- Takes the tip of a hand-held tube and swings it. Tubes are 10.8, 16.9 and 29.3 mm across, with tapered or rounded ends.
- Datum: underside of a rigid platform, on its axis. The platform is 68 mm across with two flats 64 mm apart, 6.5 mm high; the top 3.5 mm leans in by 25°. Inside its rim (31 mm radius) the floor is at z = 2.5, with three screw heads, 1.65 mm high, at 12.5 mm radius.
- A fixed collar lies 5 mm below the datum.
- Room: 35 mm above the datum, 50 mm radius.
- Moves round a 4 mm circle at up to 3,000 rpm; a hand pushes down with 15 N.
- Goes on and comes off by hand with 50 N at most.
- Washed in water and 70 % ethanol. 3,000 a year.

One well must drive three tubes by friction, so it is a 45° cone in rubber: 30 mm at the mouth, 8 mm at the floor, 11 mm deep. EPDM withstands water and ethanol. Compression moulding suits it, as small undercuts strip off the core.

A 16 mm stem under the well and a ring 3 mm thick under the flat top stand on the platform and carry the push. The hollows between them keep the walls even and clear the screw heads.

The socket grips with six ribs, each 5 mm wide, that squeeze the rim by 0.5 mm. Between them the wall stands 0.1 mm off. A bead on each rib reaches 0.9 mm under the rim, with a back sloped at atan(0.4 / 0.8) = 27° so that it slides off. The estimate is 32 N on and 34 N off, to be tested.

The ribs avoid the flats, which key the head. The underside stays 2.5 mm above the collar.

The model, in build123d:

```python
"""Cup head. Rubber cup that snaps over the platform; z = 0 is the platform's underside."""

from math import radians, tan
from build123d import *

BEARING_Z = 113
HOUSING_H = 16.5
PLATFORM_Z, PLATFORM_R, PLATFORM_T, RIM_H, RIM_T = BEARING_Z + HOUSING_H, 34, 2.5, 6.5, 3
FLAT = 2
LEAD_IN = 25
LEAD_H = 3.5
HEAD_R, HEAD_TOP_R, HEAD_STEP_R = 43.5, 25.5, 38.5
HEAD_Z, HEAD_RIM_Z, HEAD_TOP = 127, (129.5, 134), 146
CUP_R, CUP_FLOOR_R, CUP_DEPTH = 15, 4, 11  # depth of the well
GRIPS, GRIP_W, GRIP, HEAD_PLAY = 6, 5, 0.5, 0.1  # ribs in the socket squeeze the platform's rim, and the wall between them stands off it
BEAD, BEAD_RAMP = 0.9, 0.8  # a bead on each rib reaches under the rim; its ramp is too flat to lock
HEAD_WALL, STEM_R, PROP_R, PROP_T = 4.5, 8, 22.5, 3  # the well's stem and a ring under the flat top stand on the platform


def slope(angle):
    return tan(radians(angle))


def keyed(*outline):
    """A form that follows the platform's rim and its two flats; each point is (how far outside the rim, z)."""
    with BuildPart() as form:
        with BuildSketch(Plane.XZ):
            Polygon((0, outline[0][1]), *[(PLATFORM_R + out, z) for out, z in outline], (0, outline[-1][1]), align=None)
        revolve(axis=Axis.Z)
        with BuildSketch(Plane.XZ):
            side = [(PLATFORM_R - FLAT + out, z) for out, z in outline]
            Polygon(*side, *[(-x, z) for x, z in side[::-1]], align=None)
        extrude(amount=HEAD_R, both=True, mode=Mode.INTERSECT)
    return form.part


bottom, low, high, top = (z - PLATFORM_Z for z in (HEAD_Z, *HEAD_RIM_Z, HEAD_TOP))
floor, ceiling, hollow_r = top - CUP_DEPTH, top - HEAD_WALL, PLATFORM_R - FLAT - RIM_T
inner, outer = PROP_R - PROP_T / 2, PROP_R + PROP_T / 2
mouth, seat = (0.5, bottom), (HEAD_PLAY - LEAD_H * slope(LEAD_IN), RIM_H)
with BuildPart() as socket:  # flared mouth, and ribs with a lead-in and a bead, which stand clear of the flats
    add(keyed(mouth, (HEAD_PLAY, 0), (HEAD_PLAY, RIM_H - LEAD_H), seat))
    with PolarLocations(PLATFORM_R, GRIPS, 180 / GRIPS):
        Box(10, GRIP_W, 2 * top, mode=Mode.SUBTRACT)
    add(keyed(mouth, (-GRIP, -2.2), (-BEAD, -BEAD_RAMP), (-GRIP, 0), (-GRIP, RIM_H - LEAD_H), seat))
    Cylinder(hollow_r - 1, 2 * top, mode=Mode.SUBTRACT)
with BuildPart() as head:
    with BuildSketch(Plane.XZ) as profile:
        Polygon((0, bottom), (HEAD_STEP_R - 1, bottom), (HEAD_STEP_R, low - 1), (HEAD_R, low), (HEAD_R, high), (HEAD_TOP_R, top),
                (CUP_R, top), (CUP_FLOOR_R, floor), (0, floor), align=None)
        fillet([v for v in profile.vertices() if v.X > 0 and v.Y >= low], 1)
        # Stem and ring stand on the platform, between hollows that keep the walls even
        Polygon((0, bottom), (hollow_r, bottom), (hollow_r, ceiling - 3), (outer + 0.2, ceiling), (outer, PLATFORM_T), (inner, PLATFORM_T), (inner - 0.2, ceiling),
                (CUP_R + 0.5, ceiling), (STEM_R + 0.5, floor), (STEM_R, PLATFORM_T), (0, PLATFORM_T), align=None, mode=Mode.SUBTRACT)
    revolve(axis=Axis.Z)
    add(socket, mode=Mode.SUBTRACT)

result = head.part
```
